A foot-pumped drum lifter has its cylinder high inside an oil-filled mast. This part carries pressure oil up to the cylinder from the valve block, and stops the ram at the bottom of its travel. Heights are from the floor of the block's counterbore, on the cylinder's axis.

- Block: counterbore 40.2 mm across, 3 mm deep. A 4.5 mm oil hole, 11 mm off the axis, must stay open.
- Cylinder: its foot is bored 40.2 mm and overlaps this part from 406 to 426 mm.
- Ram: its collar, 39.5 mm across with 0.5 mm chamfers, comes to rest at 426 mm. The collar's two 3 mm oil holes, 17 mm off the axis, should stay mostly open there.
- Both joints are permanent and oil-tight.
- Pressure 47 bar inside, with 5.9 kN of pull along the axis.
- Mineral oil inside and out.
- 1,500 a year.

The two bores settle the outside at 40 mm, so the wall is the real choice. I take S355 tube, 40 x 2, which welds well to both neighbours.

At 47 bar the hoop stress is 4.7 x 36/(2 x 2) = 42 MPa. The 5.9 kN pull on 239 mm² adds 25 MPa along the tube. Both are low.

The wall also has to catch the collar without shutting its oil holes. With a 36 mm bore the collar lands on a ring 1.25 mm wide, and only 0.5 mm of each 3 mm hole is covered. A 4 mm wall would leave just 0.5 mm of each hole open.

The length is 426 mm, from the counterbore's floor to the ram's stop. The piece is sawn square from stock and needs no turning, as the neighbours' bores centre it with 0.1 mm of play all round. It stays bare, since it stands inside the oil tank.

The part in FreeCAD (millimetres):

```python
"""Riser."""

import FreeCAD as App
import Part
from FreeCAD import Vector

BASE_H = 60
BASE_BOTTOM = 160
BASE_TOP = BASE_BOTTOM + BASE_H
BLOCK_H = 30
BLOCK_TOP = BASE_TOP + BLOCK_H
MAST_TOP = 1045
RISER_D = 40
RISER_WALL = 2
RISER_IN = 3
GLAND_L = 50
TRAVEL = 300
SINK = 10  # the carriage can go this much lower, to get under the rim of a short drum
COLLAR_T = 12
RAM_BOTTOM = MAST_TOP - GLAND_L - TRAVEL  # at full lift the collar meets the gland's nose
RISER_TOP = RAM_BOTTOM - COLLAR_T - SINK
outside = RISER_D
bore = RISER_D - 2 * RISER_WALL
length = RISER_TOP - BLOCK_TOP + RISER_IN

result = Part.makeCylinder(outside / 2, length).cut(Part.makeCylinder(bore / 2, length))
Part.show(result)
```
